One bearing bore in a gearbox wall has to be closed, with no shaft passing out. The closure also limits how far the bearing can move outward.

1. The bore is 72 mm. The outer ring of the 6207 bearing ends 11 mm inside the wall's machined face; shaft end and inner ring are level with it and turn.
2. The outer ring needs 0.2 mm of end play.
3. A paper gasket 0.5 mm thick lies on the wall's face.
4. Four M8 threads lie on a 90 mm circle, at 45 degrees to the split line.
5. Shifting gear pushes the bearing outward with up to 0.8 kN.
6. Neighbouring caps leave a circle of 118 mm free. A pulley turns 30 mm off the wall's face.
7. Oil splashes inside; 40 a year.

From the gasket's outer face to the bearing is 11.5 mm. A spigot of 11.3 mm therefore leaves the ring its 0.2 mm of play, with no shims. It is 71.96 mm across, an easy fit that centres the cap in the bore.

The spigot is hollowed to 62 mm, so only a rim 5 mm wide can touch the bearing. That rim meets the outer ring and keeps clear of the turning inner ring and shaft. The hollow stops 2 mm short of the flange, which leaves a closed floor 12 mm thick.

The flange is 108 x 10 mm: inside the free 118 mm circle, and stiff enough to press the gasket between four screws. 0.8 kN is only 0.2 kN a screw. With bolt heads the cap stands about 16 mm off the wall, well short of the pulley.

Everything but the 9 mm holes is round, so it's turned from C45 bar, drilled and blackened.

The model, in CadQuery:

```python
"""Layshaft cap."""

import cadquery as cq

RUN = 0.04  # off the spigot's diameter, for an easy fit in the bore
CASE_X = 110
BEARING_X, GEAR_CAP_T, GEAR_CAP_FLOOR, CAP_GASKET_T, CAP_END_PLAY = 82, 10, -2, 0.5, 0.2
LAY_BEARING = (35, 72, 17)
CAP_CIRCLE_OVER, CAP_RIM_OVER = 18, 36  # over the bearing's outside
EDGE, CORNER = 1, 0.5  # chamfers at the ends and at the shoulder

CLEARANCE = {3: 3.4, 4: 4.5, 5: 5.5, 6: 6.6, 8: 9, 10: 11, 12: 13.5, 16: 17.5}


def cap_spigot(bearing):
    return CASE_X + CAP_GASKET_T - BEARING_X - bearing[2] - CAP_END_PLAY


def gear_cap(bearing):
    """Its spigot, under z = 0, leaves the outer ring its end play."""
    outside = bearing[1]
    spigot = cap_spigot(bearing)
    spigot_r = (outside - RUN) / 2
    rim_r = (outside + CAP_RIM_OVER) / 2
    return (
        cq.Workplane("XZ")
        .polyline([
            (0, -spigot),
            (spigot_r - EDGE, -spigot),
            (spigot_r, -spigot + EDGE),
            (spigot_r, 0),
            (rim_r - CORNER, 0),
            (rim_r, CORNER),
            (rim_r, GEAR_CAP_T - EDGE),
            (rim_r - EDGE, GEAR_CAP_T),
            (0, GEAR_CAP_T),
        ])
        .close()
        .revolve(360, (0, 0), (0, 1))
        .faces("<Z").workplane(origin=(0, 0, 0))
        .hole(outside - 10, spigot + GEAR_CAP_FLOOR)
        .faces(">Z").workplane(origin=(0, 0, 0))
        .polarArray((outside + CAP_CIRCLE_OVER) / 2, 45, 360, 4)
        .hole(CLEARANCE[8])
    )


result = gear_cap(LAY_BEARING)
```
